A cylindrical ball nut sits in a bore against a shoulder. This part keeps it there, without play, while the screw pushes and pulls.

All sizes are from the nut's end face (x = 0, outward negative) and the screw axis:

- Nut: 24 mm outside, with an 18 mm wiper set in its end. The screw passes through, 12 mm in diameter.
- Room: a 28 mm round recess, crossed by a slot 7 mm high and 39 mm across with round ends. Both run from x = 0.5 out to the housing's face at x = -12.
- Threads: two M3, 9 mm deep, in the slot's floor, 16 mm either side of the axis.
- Nothing, screw heads included, may stand out of the housing's face, which strikes a stop.
- Axial load 1,270 N in a motor stall; the nut must not lift.

Quantity: 1,200 a year.

Two M3 cap screws tightened to 2 kN each press with 4 kN, three times the stall, so the nut stays on its shoulder. Their own pull therefore sizes the part.

A ring with two ears fits the room: 27.7 mm round, ears 6.4 wide, which leaves 0.15 and 0.3 mm a side. The screws sit 4 mm beyond the nut's edge. Even with that whole lever on the ear's width, 8 mm of thickness bends at no more than 2,000 × 4 / (6.4 × 8² / 6) = 117 MPa, which suits 6061-T6. With a 3 mm head on top, 1 mm remains below the housing's face.

The back is flat. The slot's floor lies 0.5 mm behind the nut's face, so the ring always meets the nut first.

The 17 mm bore clears the screw and covers the wiper's rim. The part is milled from flat bar and faced to thickness; 1.5 mm fillets join ears and ring. They would foul the room's four sharp corners by 0.1 mm, so those corners must be broken by 0.3 mm.

CAD program (FreeCAD, mm):

```python
"""Nut clamp. It presses the nut on the bore's shoulder; x = 0 lies on the nut."""

import math

import FreeCAD as App
import Part
from FreeCAD import Vector

MOUTH = 0.3                             # chamfer of the outline and the bore
BREAK = 0.15                            # chamfer of the screw holes, small to keep land under the heads
CLEARANCE = {2.5: 2.7, 3: 3.4, 4: 4.5}
CLAMP_ROOM_D = 28
NUT_CLAMP_D, NUT_CLAMP_BORE, NUT_CLAMP_T = CLAMP_ROOM_D - 0.3, 17, 8
EAR_Y = 16
EAR_W = 6.4
EAR_R = 1.5
EARS = [(side * EAR_Y, 0) for side in (-1, 1)]


def clamp_outline():
    """Round plate with two ears, in the YZ plane, its inner corners rounded."""
    r = NUT_CLAMP_D / 2
    w = EAR_W / 2
    center_z = w + EAR_R
    center_y = math.sqrt((r + EAR_R) ** 2 - center_z ** 2)
    center = Vector(0, center_y, center_z)
    on_plate = center * (r / (r + EAR_R))
    on_ear = Vector(0, center_y, w)
    middle = center + (on_plate + on_ear - center * 2).normalize() * EAR_R

    edges = []
    for side in (1, -1):
        def at(y, z):
            return Vector(0, side * y, side * z)

        edges += [
            # round end of the ear
            Part.Arc(at(EAR_Y, -w), at(EAR_Y + w, 0), at(EAR_Y, w)).toShape(),
            # flank and inner corner
            Part.LineSegment(at(EAR_Y, w), at(on_ear.y, w)).toShape(),
            Part.Arc(at(on_ear.y, w), at(middle.y, middle.z), at(on_plate.y, on_plate.z)).toShape(),
            # rim of the plate
            Part.Arc(at(on_plate.y, on_plate.z), at(0, r), at(-on_plate.y, on_plate.z)).toShape(),
            # inner corner and flank of the other ear
            Part.Arc(at(-on_plate.y, on_plate.z), at(-middle.y, middle.z), at(-on_ear.y, w)).toShape(),
            Part.LineSegment(at(-on_ear.y, w), at(-EAR_Y, w)).toShape(),
        ]
    return Part.Wire(edges)


def chamfered_hole(shape, point, d, depth, size=MOUTH):
    """Cuts a hole along +x from point, with a chamfer at its mouth."""
    along = Vector(1, 0, 0)
    shape = shape.cut(Part.makeCylinder(d / 2, depth, point, along))
    return shape.cut(Part.makeCone(d / 2 + size, d / 2, size, point, along))


clamp = Part.Face(clamp_outline()).extrude(Vector(-NUT_CLAMP_T, 0, 0))
rims = [e for e in clamp.Edges if abs(e.CenterOfMass.x + NUT_CLAMP_T / 2) > NUT_CLAMP_T / 4]
clamp = clamp.makeChamfer(MOUTH, rims)
clamp = chamfered_hole(clamp, Vector(-NUT_CLAMP_T, 0, 0), NUT_CLAMP_BORE, NUT_CLAMP_T)
for y, z in EARS:
    clamp = chamfered_hole(clamp, Vector(-NUT_CLAMP_T, y, z), CLEARANCE[3], NUT_CLAMP_T, BREAK)

result = clamp
Part.show(result)
```
